At each end of a demolition robot's chassis, a cross beam carries two folding legs. This part joins the beam to its bolting flange. Take the flange's outer face as zero: the beam's rear plate stands 106 mm away, parallel to it, and is flat for only 50 to each side of the middle. Heights are from the floor. The flange reaches from 342 to 560 and the beam plate from 350 to 663. Hydraulic hoses pass between them, from a 70 mm hole at 440 to an upright slot of 36 x 90 centred on 455. One foot can push up with 13 kN, 1.0 m to the side and 209 ahead of the flange; both may do so together. Both joints are permanent. The robot works outdoors, and 300 are needed a year.

The load is mostly twist: 13 kN x 1.0 m = 13 kN m. That calls for a closed section, which also gives the hoses a covered way. I saw it square from rectangular S355 tube of 150 x 100 x 8, so the piece needs two cuts and no forming. A height of 170 would fit too, but is not a stock size; the next one up is 180 x 100. At 180 it would reach the beam plate's lower edge and leave no ledge for the weld.

The width of 100 just fills the flat of the beam's plate. Set at 440, the tube spans 365 to 515, within both plates. Its bore of 84 x 134, from 373 to 507, leaves hole and slot open.

In twist the wall bears 13 kN m / (2 x 92 x 142 x 8 mm³) = 62 MPa. With both feet loaded the bending is 26 kN x 0.209 m = 5.4 kN m, or 39 MPa. S355 bears either easily. The length of 106 is the distance between the plates. The ends are welded all round, and the neck is painted with the beam.

The part in OpenSCAD (millimetres):

```openscad
// Beam neck. x runs from the flange's outer face to the beam's plate; z = 0 is the tube's middle, 440 above the floor.

$fn = 96;

T10 = 9.53;
FACED = 18;  // the flange's thickness, once it is faced after welding
CHASSIS_END = 720;
LEG_HINGE = [905, 198, 419];
LEG_SPLAY = 3;
BEAM_IN = 43.5;
BEAM_FLAT = 50;
NECK_W = 100;
NECK_H = 150;  // with NECK_W and NECK_WALL, a stock size of tube
NECK_WALL = 8;

// The machine's x of a point in a leg's plane, offset along its hinge toward the end of the machine.
function beam_point_x(x, offset) =
    LEG_HINGE[0] + x * sin(LEG_SPLAY) + offset * cos(LEG_SPLAY);

// How far along a leg's x a beam plate's face bends.
function beam_bend(offset) =
    (BEAM_FLAT - LEG_HINGE[1] + offset * sin(LEG_SPLAY)) / cos(LEG_SPLAY);

NECK_START = CHASSIS_END + FACED;
NECK_END = beam_point_x(beam_bend(-BEAM_IN - T10), -BEAM_IN - T10);

module rounded_rectangle(w, h, r) {
    offset(r = r)
        square([w - 2 * r, h - 2 * r], center = true);
}

module neck() {
    rotate([90, 0, 90])
        linear_extrude(height = NECK_END - NECK_START)
            difference() {
                rounded_rectangle(NECK_W, NECK_H, 2 * NECK_WALL);
                rounded_rectangle(NECK_W - 2 * NECK_WALL, NECK_H - 2 * NECK_WALL, NECK_WALL);
            }
}

neck();
```
